When a gripper opens against an obstacle, its lead screw is pushed back with 150 N, and this piece must pass that from the screw's turning collar, 6 mm across, to two fixed aluminium jaws 12.1 mm apart and 21 mm over both. On the screw's axis, 1.72 mm lies between jaws and collar, a gearbox boss 4 mm across stands 0.5 mm into that space, and the shaft through it is 3 mm. The floor is 5.4 mm below the axis and a circuit board 5.5 above it; the piece must go in and out with the screw in place, and 1,000 are needed a year.

A closed washer could not be fitted with the screw in place, so this one is a fork that drops over the shaft from above. The slot is 4.2 mm wide and clears the gearbox's boss as well as the shaft, so the thrust bypasses the gearbox.

It is cut by laser from 1.52 mm phosphor bronze, which runs well against a steel collar with grease and leaves 0.2 mm of end play. At 17 mm wide it overlaps each jaw by 2.45 mm. It stands on the floor and ends 0.25 mm below the board, which keeps it in place with no fastener. Its corners have a 0.8 mm radius.

The part in build123d (millimetres):

```python
"""Thrust fork. The rear thrust washer. It drops in between the cradle's jaws and the screw's collar; with it lifted, the drive comes out. Drawn lying flat: z runs forward along the screw's axis from the jaws' faces, and y points up"""

from math import acos, sin, tan
from build123d import *

COVER_T = 1.52  # stock sheet of 0.06 inch
FINGER_H = 9.6
FLOOR_T = 1.3
DECK_T = 1.9  # the thick rear of the floor, which holds the pivots and on which the fingers stand
FORK_W, FORK_T, FORK_SLOT, FORK_UP, FORK_R = 17, 1.52, 4.2, 5.25, 0.8
FLOOR_Z = COVER_T + FLOOR_T
AXIS_Z = COVER_T + DECK_T + FINGER_H / 2


def rounded(corners):
    """A face through corners (x, y, radius)."""
    bends = []
    for k, (x, y, r) in enumerate(corners):
        here = Vector(x, y)
        back, on = ((Vector(*corners[j % len(corners)][:2]) - here).normalized() for j in (k - 1, k + 1))
        half = acos(back.dot(on)) / 2
        run = r / tan(half)
        bends.append((here + back * run, here + (back + on).normalized() * (r / sin(half) - r), here + on * run, r))
    edges = []
    for (start, middle, end, r), following in zip(bends, bends[1:] + bends[:1]):
        if r:
            edges.append(Edge.make_three_point_arc(start, middle, end))
        if (following[0] - end).length > 1e-6:
            edges.append(Edge.make_line(end, following[0]))
    face = Face(Wire(edges))
    return face if face.normal_at().Z > 0 else -face


def fork_outline():
    x, slot, foot = FORK_W / 2, FORK_SLOT / 2, FLOOR_Z - AXIS_Z
    return rounded([(-x, foot, FORK_R), (-slot, foot, FORK_R), (-slot, slot, slot), (slot, slot, slot), (slot, foot, FORK_R), (x, foot, FORK_R), (x, FORK_UP, FORK_R), (-x, FORK_UP, FORK_R)])


with BuildPart() as fork:
    with BuildSketch():
        add(fork_outline())
    extrude(amount=FORK_T)

result = fork.part
```
